The last piece of a robot arm, between its wrist reducer and whatever tool the customer bolts on.
- Tool side: ISO 9409-1-125-6-M10, with a rim of 160, a centring bore of 80 by 8, six M10 on a 125 circle and a 10 mm dowel hole.
- Reducer side: an output face 112 across, 18 behind the tool face, with twelve M8 threads on a 100 circle. The reducer's fixed case begins 6 further back.
- Tools must lie flat: nothing may stand above the tool face.
- Load: 180 kg, and a twisting torque of 1.67 kN m at the drive's peak.
- An 8 mm gauge pin must find the zero position from the rim.
- Tools change often; threads must last. 1,000 a year.

Often-used M10 threads rule out aluminium, so the flange is C45, turned, then drilled and tapped.

A recess of 112 by 3 at the back slips over the reducer's output and centres the flange. Its skirt stays 3 clear of the fixed case. The screws then only clamp: 12·25 kN·0.15·0.05 m = 2.25 kN m of friction, above the 1.67 kN m peak.

Their heads are sunk 9 into the 18 of thickness. An M8 head is 8 high, so it stays 1 under the tool face, and 9 of steel remains below it. The twelve screws start 15° away from the tool's threads, which keeps more than 6 of metal between a counterbore and the nearest M10.

The tool's threads run through the full 21 at the rim. Inside the 80 bore the middle is opened to 40. An 8 mm hole in the rim, 8 deep, takes the gauge pin.

The part in build123d (millimetres):

```python
"""Tool flange."""

import math
from collections import namedtuple
from build123d import *

Ring = namedtuple("Ring", "m circle count start", defaults=[0])
Reducer = namedtuple("Reducer", "flange thick body sunk case_end carrier face case_screws carrier_screws")
HAND = 225
LEAD = 0.5
CLEARANCE = {3: 3.4, 4: 4.5, 5: 5.5, 6: 6.6, 8: 9, 10: 11, 12: 13.5, 16: 17.5}
SCREW_HEAD = {3: 5.5, 4: 7, 5: 8.5, 6: 10, 8: 13, 10: 16, 12: 18, 16: 24}  # ISO 4762
WASHER_SEAT = {8: 15.5, 10: 21, 12: 25}
ZERO_PIN = 8
ZERO_DEEP = 8
TWIST_REDUCER = Reducer(160, 15, 126, 48, 21, 112, 27, Ring(6, 142, 16, 180 / 16), Ring(8, 100, 12, 15))
NOSE_END = -180
TOOL_FLANGE, TOOL_CENTRE, TOOL_SCREWS, TOOL_DOWEL = 160, (80, 8), Ring(10, 125, 6), Ring(10, 125, 1, 90)  # ISO 9409-1-125-6-M10
WAYS = {"+X": (1, 0, 0), "-X": (-1, 0, 0), "+Y": (0, 1, 0), "-Y": (0, -1, 0), "+Z": (0, 0, 1), "-Z": (0, 0, -1)}


def polar(radius, angle, about=(0, 0)):
    return about[0] + radius * math.cos(math.radians(angle)), about[1] + radius * math.sin(math.radians(angle))


def around(ring, about=(0, 0), turn=0):
    """The places of a ring of screws."""
    return [polar(ring.circle / 2, ring.start + turn + 360 * k / ring.count, about) for k in range(ring.count)]


def point(axis, level, at):
    """A point at that level of an axis; at holds its other two coordinates, in the order x, y, z."""
    k = "XYZ".index(axis)
    return Vector(*at[:k], level, *at[k:2])


def on(way, level, points=((0, 0),)):
    """Frames on a face that looks along way; their z points out of it."""
    across = (0, 1, 0) if way[1] == "X" else (1, 0, 0)
    return [Location(Plane(point(way[1], level, p), x_dir=across, z_dir=WAYS[way])) for p in points]


def tangents(circles):
    """For each circle of an outline: where the belt meets it, the middle of its arc, and where the belt leaves it."""
    normals = []
    for (u0, v0, r0), (u1, v1, r1) in zip(circles, circles[1:] + circles[:1]):
        normals.append(math.degrees(math.atan2(v1 - v0, u1 - u0) - math.acos((r0 - r1) / math.hypot(u1 - u0, v1 - v0))))
    arcs = []
    for k, (u, v, r) in enumerate(circles):
        sweep = (normals[k] - normals[k - 1]) % 360 - (360 if r < 0 else 0)
        arcs.append([polar(r, normals[k - 1] + sweep * share, (u, v)) for share in (0, 0.5, 1)])
    return arcs


def sketch(axis, level, outline):
    """A face across an axis, from one circle, a belt round several, or plain corners."""
    if len(outline) == 1:
        return Face(Wire.make_circle(outline[0][2], Plane(on("+" + axis, level, outline)[0])))
    if len(outline[0]) == 2:
        return Face(Wire.make_polygon([point(axis, level, p) for p in outline]))
    arcs = [[point(axis, level, p) for p in arc] for arc in tangents(outline)]
    with BuildLine() as belt:
        for arc, following in zip(arcs, arcs[1:] + arcs[:1]):
            ThreePointArc(*arc)
            Line(arc[2], following[0])
    return Face(belt.wire())


def revolved(profile):
    """A body of revolution about z from its corners (radius, z)."""
    with BuildPart() as body:
        revolve(sketch("Y", 0, profile), Axis.Z)
    return body.part


def contour(steps, side=1, lead=LEAD):
    """The corners (radius, z) of turned steps, outside (1) or inside (-1), with a chamfer on each exposed edge."""
    corners = []
    for k, (d, start, end) in enumerate(steps):
        first = lead and (k == 0 or side * (d - steps[k - 1][0]) > 4 * lead)
        last = lead and (k == len(steps) - 1 or side * (d - steps[k + 1][0]) > 4 * lead)
        corners += [(d / 2 - side * lead, start), (d / 2, start + lead)] if first else [(d / 2, start)]
        corners += [(d / 2, end - lead), (d / 2 - side * lead, end)] if last else [(d / 2, end)]
    return corners


def turned(outside, inside=0, lead=LEAD):
    """A turned body; inside is a list of steps or one bore."""
    start, end = outside[0][1], outside[-1][2]
    steps = inside if isinstance(inside, list) else [(inside, start, end)]
    return revolved(contour(outside, 1, lead) + contour(steps, -1, lead if inside else 0)[::-1])


def put(shape, places, mode=Mode.ADD):
    add([shape.moved(place) for place in places], mode=mode)


def bore(places, d, depth, lead=0, above=0):
    """Flat-bottomed holes, with a lead-in at the face, or cleared for some way above it."""
    mouth = [(d / 2, -lead), (d / 2 + lead, 0), (0, 0)] if lead else [(d / 2, above), (0, above)]
    put(revolved([(0, -depth), (d / 2, -depth), *mouth]), places, Mode.SUBTRACT)


def counterbore(places, m, grip, above, washer=False):
    """Holes for cap screws whose heads or washers bear at these places."""
    put(turned([(CLEARANCE[m], -grip, 0), (WASHER_SEAT[m] if washer else round(SCREW_HEAD[m] + 1.6), 0, above)], lead=0), places, Mode.SUBTRACT)


FLANGE_THICK = HAND + NOSE_END - TWIST_REDUCER.face
FLANGE_STEPS = [(TOOL_FLANGE, -FLANGE_THICK - 3, 0)]
FLANGE_BORE = [(TWIST_REDUCER.carrier, -FLANGE_THICK - 3, -FLANGE_THICK), (40, -FLANGE_THICK, -TOOL_CENTRE[1]), (TOOL_CENTRE[0], -TOOL_CENTRE[1], 0)]
FLANGE_ZERO = on("-Y", -TOOL_FLANGE / 2, [(0, -FLANGE_THICK / 2 - 3)])

with BuildPart() as flange:
    add(turned(FLANGE_STEPS, FLANGE_BORE))
    counterbore(on("+Z", -9, around(TWIST_REDUCER.carrier_screws)), 8, 10, 9)
    bore(on("+Z", 0, around(TOOL_SCREWS)), TOOL_SCREWS.m, 25)
    bore(on("+Z", 0, around(TOOL_DOWEL, turn=180)), TOOL_DOWEL.m, 12)
    bore(FLANGE_ZERO, ZERO_PIN, ZERO_DEEP)

result = flange.part
```
